A walking toy weighing 3.1 N stands on one foot at a time. Its feet lie beside its middle, so the sole has to keep it from falling inward. Below, x is outward from the robot's middle and y backward from the foot's centre.

- The foot's hollow takes the sole between x 14.2 and 46.5 and y −30.1 and 33.2. The inner side is open at sole height.
- Screw bosses stand at (35, −21) and (30, 21.5), for 2.3 mm screws.
- The centre of mass passes over x = 0, between y −5 and 16.
- The sole stands on rubber pads, 6 mm wide and 1 mm thick. Two of them lie under the foot, at (21, −26.5) and (39, 28.5).
- The other foot is a mirror image with its inner face at x −14.2. Each foot also has a toe bar at sole height, which reaches inward to x −2.5 between y −34.9 and −30.3. When both are down they are 21 mm apart lengthwise; in passing, one is lifted 5 mm.
- A child leaning on the head can put 53 N on one foot.
- 200,000 a year, for left and right feet.

The centre of mass lies 14.2 mm outside the foot, so something thin has to reach under the body and past the middle. Two bars, 7 mm wide, run to x −12, at y −3.5 and 29.5. With pads near their ends, the centre of mass stays 4 mm inside the support at its worst point.

The bars are 33 mm apart. With the feet 21 mm apart, one bar of the other foot falls between them with 5 mm to spare. The other foot's toe bar comes closer, to 2.3 mm from the front bar. In passing, thin bars clear each other easily, so the plate is only 0.8 mm thick.

That calls for steel. If one bar carries 2.4 N at 22.7 mm, it flexes by under 0.2 mm; plastic would flex about 80 times as far. I use hard stainless strip. Under a lean of 53 N the bars see about 630 MPa if they share it, and may pass yield if one takes most, so this needs a test.

The part is a flat blank with two 2.5 mm holes. Turned over, it fits the other foot.

Its edges are drawn sharp, and a child can touch the bars. The blanks must be tumbled until every edge is free of burrs and rounded by about 0.1 mm.

The part in build123d (millimetres):

```python
"""Sole. A spring steel plate with two balance bars that reach under the body. Turned over, it fits the other foot."""

import math
from build123d import *

WALL = 1.5
CLEAR_D = 2.5
FOOT_IN = 14.2
FOOT_OUT = 48
TOE_Y = -35
TOE_BAR_W = 4.6
SOLE_T = 0.8
BAR_X, BAR_W, BARS_Y = -12, 7, (-3.5, 29.5)
SOLE_SCREWS = [(35, -21), (30, 21.5)]


def outline(corners, inset=0):
    """A sketch through corners (u, v) or (u, v, radius), moved inward by inset."""
    points = [Vector(*corner[:2]) for corner in corners]
    way = math.copysign(1, sum(p.cross(q).Z for p, q in zip(points, points[1:] + points[:1])))
    moved, radii = [], []
    for before, here, after, corner in zip(points[-1:] + points, points, points[1:] + points[:1], corners):
        a, b = (Vector(0, 0, way).cross(side.normalized()) for side in (here - before, after - here))
        moved.append(here + (a + b) * (inset / (1 + a.dot(b))))
        radius = corner[2] if len(corner) > 2 else 0
        radii.append(radius and max(radius - inset * math.copysign(1, a.cross(b).Z * way), 0.5))
    with BuildSketch() as sketch:
        with BuildLine():
            FilletPolyline(*(moved if way > 0 else moved[::-1]), radius=radii if way > 0 else radii[::-1], close=True)
        make_face()
    return sketch.sketch


SOLE_INSET = WALL + 0.3
SOLE_FRONT, SOLE_SIDE = TOE_Y + TOE_BAR_W + 0.5, FOOT_OUT - SOLE_INSET
SOLE = [(FOOT_IN, SOLE_FRONT, 0.5), (SOLE_SIDE, SOLE_FRONT, 3), (SOLE_SIDE, BARS_Y[1] + BAR_W / 2, 7.5),
        *((BAR_X, BARS_Y[1] + way * BAR_W / 2, 3.4) for way in (1, -1)), (FOOT_IN, BARS_Y[1] - BAR_W / 2, 1), (FOOT_IN, BARS_Y[0] + BAR_W / 2, 1),
        *((BAR_X, BARS_Y[0] + way * BAR_W / 2, 3.4) for way in (1, -1)), (FOOT_IN, BARS_Y[0] - BAR_W / 2, 1)]

with BuildPart() as part:
    with BuildSketch():
        add(outline(SOLE))
        with Locations(*SOLE_SCREWS):
            Circle(CLEAR_D / 2, mode=Mode.SUBTRACT)
    extrude(amount=SOLE_T)

result = part.part
```
